On our glazing robot each of two vacuum circuits feeds three suction cups. I'm after the block that splits one supply tube into three. There are two per machine, so 240 a year.

It sits on the outer side of a 60 mm square steel rail with a 4 mm wall. Take the rail's centreline as datum. The rail gets two M4 threads for it, 42 mm apart and 15 mm above the datum. The supply comes from above; one cup tube leaves downward, and one goes each way along the rail. All four use push-in fittings with G1/4 threads, 8 mm long and 19 mm across the hexagon's corners, for 8 mm tube. The pane lies below the frame, so stay within the rail's height.

The vacuum is at most -75 kPa, with 30 l/min of air. A leak here costs a circuit. It works wet and dusty, and the frame is swung by hand, so keep it light.

The load is nothing; tightness and low weight decide. A solid block with crossing bores has no joints except its four threads. Aluminium 6061 keeps it light and doesn't rust inside.

The block is 70 x 50 x 25 mm. At 25 mm thick it supports the whole hexagon of each fitting and leaves 5.9 mm of wall beside the threads. Its 50 mm height stays within the rail's 60.

One bore enters from each edge, 11.8 mm in diameter and 36 mm deep, so all four meet in the middle without any plugged holes. That is the core size for G1/4: one drill makes passage and thread core, far wider than the tubes. Each thread is 10 mm deep for the 8 mm fittings.

The two screw holes lie in the upper corners, 12 mm clear of the bores.

Sawn from flat bar, drilled and tapped in a jig, it needs no tooling, which suits 240 a year.

The model, in OpenSCAD:

```openscad
// Manifold.
// One inlet on top, and three outlets. Y points up and Z away from the rail;
// the origin is on the rail's outer face, level with its centreline and midway
// between the screws.

$fn = 96;
eps = 0.01;

SIDES = [-1, 1];  // left, right
G14 = 13.16;
G14_CORE = 11.8;
CLEAR = 4.5;  // clearance hole, M4
MANIFOLD = [70, 50, 25];
MANIFOLD_BOLT = [21, 15];
MANIFOLD_TAP = 10;
MANIFOLD_SIDE_Y = -6;  // height of the side outlets

// A bore along Z, centred, with a port tapped into each end.
module ported_bore(length) {
    cylinder(d = G14_CORE, h = length + 2 * eps, center = true);
    for (end = [0, 1])
        mirror([0, 0, end])
            translate([0, 0, length / 2 - MANIFOLD_TAP])
                cylinder(d = G14, h = MANIFOLD_TAP + eps);
}

module manifold() {
    difference() {
        translate([-MANIFOLD[0] / 2, -MANIFOLD[1] / 2, 0])
            cube(MANIFOLD);

        // screw holes
        for (s = SIDES)
            translate([s * MANIFOLD_BOLT[0], MANIFOLD_BOLT[1], -eps])
                cylinder(d = CLEAR, h = MANIFOLD[2] + 2 * eps);

        // inlet on top, outlet below
        translate([0, 0, MANIFOLD[2] / 2])
            rotate([90, 0, 0])
                ported_bore(MANIFOLD[1]);

        // outlets left and right
        translate([0, MANIFOLD_SIDE_Y, MANIFOLD[2] / 2])
            rotate([0, 90, 0])
                ported_bore(MANIFOLD[0]);
    }
}

manifold();
```
